A tool tilts in a fork and must stay at any angle. On one side this piece is both the pivot and the bolt that squeezes the fork's arm between friction washers.

Distances run outward from the tool block's face:
- The block has a 12 mm recess 5 deep, then an M10 thread 20 deep. The piece is fixed there and turns with the tool.
- Stack: friction washer 0 to 3, fork arm 3 to 12 with a 12 mm plain bush, friction washer 12 to 15, keyed washer 15 to 17, disc springs to 19.9, M10 lock nut to 31.3.
- Friction washers have 12.2 mm bores. The keyed washer's hole is 10.2 mm with flats 8.2 apart; it must turn with this piece, so that the nut isn't worked loose.
- Clamping force 730 N, friction 3.5 N·m, 190 N across the pivot.
- Forty a year.

The stack asks for three zones on one axis: a thread into the block, a smooth pivot and a thread for the nut. I turn it from 42CrMo4, which resists wear in the bush and keeps its flats sharp.

The pivot is 11.96 mm across and 19 mm long. Five of these sit in the block's recess, so the recess takes the side load and not the thread. The rest passes the inner washer and the arm and ends 14 mm out, inside the outer friction washer. The nut's clamp therefore always reaches the washers.

The inner M10 end is 16 mm long. A 3 mm relief of 7.6 mm diameter lets the shoulder seat fully in the recess.

The outer M10 end is 20 mm long and stands 2.7 mm past the nut. Two milled flats, 8 mm apart, run along it and drive the keyed washer. The piece is zinc plated, with its fits masked.

CAD program (build123d, mm):

```python
"""Brake stud. The tool's pivot on one side, M10 at each end; its flats turn the keyed washer, so that nothing works on the nut.
z runs outward from the floor of the block's recess, so the block's face lies at z = 5."""

from build123d import *

LEAD = 0.5
TRUNNION_D = 12
TRUNNION_THREAD = 16
STUD_SHANK = 19
STUD_L = 39
STUD_FLATS = 8
RELIEF = (7.6, 3)
ON_BASE = (Align.CENTER, Align.CENTER, Align.MIN)
SIDES = (1, -1)


def outline(points, plane=Plane.XY):
    """A closed outline; a third number rounds that corner."""
    with BuildSketch() as sketch:
        Polygon(*[p[:2] for p in points], align=None)
        for x, y, *radius in points:
            if radius:
                fillet(sketch.vertices().sort_by_distance((x, y, 0))[0], radius[0])
    face = sketch.sketch.face()
    return plane * (face if face.normal_at().Z > 0 else -face)


def half(*points):
    """The half section (radius, z) of a turned shape."""
    return outline(points, Plane.XZ)


r, neck, relief = TRUNNION_D / 2 - 0.02, RELIEF[0] / 2, RELIEF[1]
with BuildPart() as piece:
    revolve(half((0, STUD_L), (4, STUD_L), (5, STUD_L - 1), (5, STUD_SHANK), (r - LEAD, STUD_SHANK), (r, STUD_SHANK - LEAD), (r, 0),
                 (neck, 0), (neck, -relief), (5, -relief), (5, 1 - TRUNNION_THREAD), (4, -TRUNNION_THREAD), (0, -TRUNNION_THREAD)), Axis.Z)
    with Locations(*[(0, s * (STUD_FLATS + TRUNNION_D) / 2, STUD_SHANK) for s in SIDES]):
        Box(TRUNNION_D, TRUNNION_D, STUD_L, align=ON_BASE, mode=Mode.SUBTRACT)

result = piece.part
```
